A travelling spray gantry is stopped near each end of its track by inductive sensors on its carriage, and this part is the fixed target that they pass over. It belongs under a galvanised steel rail, 60 mm wide. The sensors are M12, look straight down and have an 8 mm range; their axis runs 57 mm outside the rail's outer face and their faces 26 mm below its underside, with 1 mm of side play. A sensor must stay switched from the target's edge until the carriage meets its buffer, which is 100 mm for the limit sensor and 160 mm for the home sensor at the front. The air is wet and carries spray. Twenty are needed a year.

The target has to be steel for full sensing range, and it has to live as long as the rail. I laser cut 4 mm S235, fold it once, weld it under the rail and galvanise both together.

The short leg drops from the rail so that the blade's top lies 30 mm below the underside. That leaves 4 mm to the sensor face, half its range. The blade reaches 76 mm outside the rail, 13 mm past the sensor's body, so 1 mm of side play does not matter.

It is 200 mm long. The home sensor runs 160 mm in from the edge, and its 6 mm radius still leaves 34 mm of blade beyond it. The same piece then serves both ends of the track.

The model, in CadQuery:

```python
"""Switch flag. Hangs under the rail; the limit sensor meets the blade 100 mm before the carriage meets its buffer.

z = 0 is the rail's underside. x = 0 is the leg's inner face, 14 mm inside the rail's outer face, and +x points outward.
"""

import cadquery as cq

RAIL = (60, 100, 2)
RAIL_TOP = 1140
FLAG_TOP = 1010
FLAG_REACH = 90
FLAG_LENGTH = 200
RAIL_UNDER = RAIL_TOP - RAIL[1]
BRACKET_T = 4
BRACKET_R = 4

under = FLAG_TOP - BRACKET_T - RAIL_UNDER
bend = BRACKET_R + BRACKET_T

result = (
    cq.Workplane("XZ")
    .moveTo(0, 0)
    .lineTo(0, under + bend)
    .tangentArcPoint((bend, under), relative=False)
    .lineTo(FLAG_REACH, under)
    .lineTo(FLAG_REACH, under + BRACKET_T)
    .lineTo(bend, under + BRACKET_T)
    .tangentArcPoint((BRACKET_T, under + bend), relative=False)
    .lineTo(BRACKET_T, 0)
    .close()
    .extrude(FLAG_LENGTH / 2, both=True)
)
```
